Design the front wall of a children's book trolley. It stops the feet of the books in the first row and must still let the smallest cover show.

Datum: the level of the floor board's underside (z = 0), at mid-width, in line with the front edges of the two sides (y = 0, to the rear).

- Sides: inner faces at x = ±260, front edges rounded 3 mm. Each has 8 mm holes, 11 deep, at y = 12, z = 42 and 106, for 8 × 30 dowels.
- Floor board: 15 thick, 520 long, front edge at y = 9.5. That edge must be hidden.
- Next wall behind: front face at y = 98.5, top at z = 162. Books need 70 mm clear.
- A thin 150 mm book, slumped back as far as it can, must show 10 mm. At least 100 mm of wall must stand above the floor.
- Load: a child's 300 N, downward on the top edge.
- Exposed edges rounded to 2 mm or more; damp cloth.
- 300 needed a year.

Height comes first. With a 15 mm board centred on the dowel line, the pocket is 79 mm clear, and a 150 mm book slumps to √(150² − 79²) = 127 mm above the floor. A wall 112 mm above the floor leaves 15 mm of cover in sight. That makes the panel 127 mm high and 520 long.

I rout it from beech multiplex, whose bare edges can be rounded and lacquered. Its front face lies 4.5 mm behind the sides' edges, clear of their rounding.

A rebate 10 mm deep and 15 high takes the floor board. The panel rests on the board, so a child's weight goes straight down into it, and the remaining 5 mm lip hides the edge. The top edges and the lower outer edge are rounded to 3 mm.

Each end has two 8 mm holes, 22 deep. The dowel fills 19 mm, and the rest is room for glue.

CAD program (FreeCAD, mm):

```python
"""Front panel, inner face up. Its rebate sits on the floor board, and the lip hides the board's edge.

Here y is the height above the floor board's underside, and z runs to the rear
from the panel's outer face, which lies 4.5 mm behind the brief's datum.
"""

import FreeCAD as App
import Part
from FreeCAD import Vector

WIDTH = 550
PLY = 15                                # beech multiplex, within 0.5
EDGE_R = 3
FRONT_H, STEP = 127, 35                 # each cross panel is one step higher than the last
REBATE = 10                             # the bottom runs this far under front and back
FRONT = 0
SPAN = WIDTH - 2 * PLY
GRID = 32
DOWEL_HOLE = 8
EDGE_DEPTH = 22
FIRST_DOWEL = 42                        # above the underside


def row_height(row):
    return FRONT_H + row * STEP


def row_dowels(row):
    """Heights of a cross panel's two dowels above the underside."""
    return FIRST_DOWEL, FIRST_DOWEL + (2 + row) * GRID


def end_holes(heights):
    """The dowel holes in both ends of a panel."""
    return Part.makeCompound([
        Part.makeCylinder(DOWEL_HOLE / 2, EDGE_DEPTH,
                          Vector(-side * SPAN / 2, y, PLY / 2), Vector(side, 0, 0))
        for side in (1, -1)
        for y in heights
    ])


row = FRONT

rebate = Part.makeBox(SPAN, PLY, REBATE, Vector(-SPAN / 2, 0, PLY - REBATE))

wall = Part.makeBox(SPAN, row_height(row), PLY, Vector(-SPAN / 2, 0, 0))

# both long edges at the top, and the outer one at the bottom
long_edges = [e for e in wall.Edges if e.BoundBox.XLength > SPAN / 2]
rounded = [
    e for e in long_edges
    if e.CenterOfMass.y > row_height(row) / 2 or e.CenterOfMass.z < PLY / 2
]
wall = wall.makeFillet(EDGE_R, rounded)
wall = wall.cut(rebate)
wall = wall.cut(end_holes(row_dowels(row)))

result = wall
Part.show(result)
```
